Each of a spraying drone's four legs joins a skid to the body and leans 20 degrees inward toward the top; measured along the leg from the skid's axis, its lower fitting stops it at 11 mm, the body's underside lies at 510 mm, and the upper fitting grips from 472 mm to its stop at 504 mm. All fittings, including those for tank and cross-pieces part-way up, have 20 mm bores and clamp at any height. A hard landing puts 275 N vertically on the foot, the surroundings are wet with crop chemicals, bent legs are replaced in the field, and 8,000 are made a year.

Bending governs. From the skid to the upper fitting's mouth the leg leans out by 161 mm, so 275 N gives 44 N m there. A 20 x 1.5 mm tube has a section modulus of 375 mm³ and sees 118 MPa. Aluminium 6061-T6 yields at about 240, so the leg stays straight with a factor of two.

Because the fittings clamp, the tube needs no holes. That keeps its full section at the worst place, lets the fittings sit at any height, and makes a spare leg just a cut length.

The length is 493 mm, which fills the distance between the two stops. The tube is sawn from stock and anodised against the chemicals. It has no right or left and no top or bottom, so one part serves all four corners.

The model, in CadQuery:

```python
"""Leg. z runs up the tube from its lower end, which sits 11 mm up from the skid's axis."""

import math
import cadquery as cq

ARM_Z = 533
FLOOR_Z = -40
SKID_Z = 14
LEAN = 20
LEG_D = 20
LEG_WALL = 1.5
LEG_FOOT = 11
SOCKET_STOP = 6


def up_leg(z):
    """Distance along a leg from the skid's axis to the height z."""
    return (z - SKID_Z) / math.cos(math.radians(LEAN))


LEG_TOP = up_leg(ARM_Z + FLOOR_Z)
LEG_L = round(LEG_TOP - SOCKET_STOP - LEG_FOOT)

leg = (
    cq.Workplane("XY")
    .circle(LEG_D / 2)
    .circle(LEG_D / 2 - LEG_WALL)
    .extrude(LEG_L)
)

result = leg
```
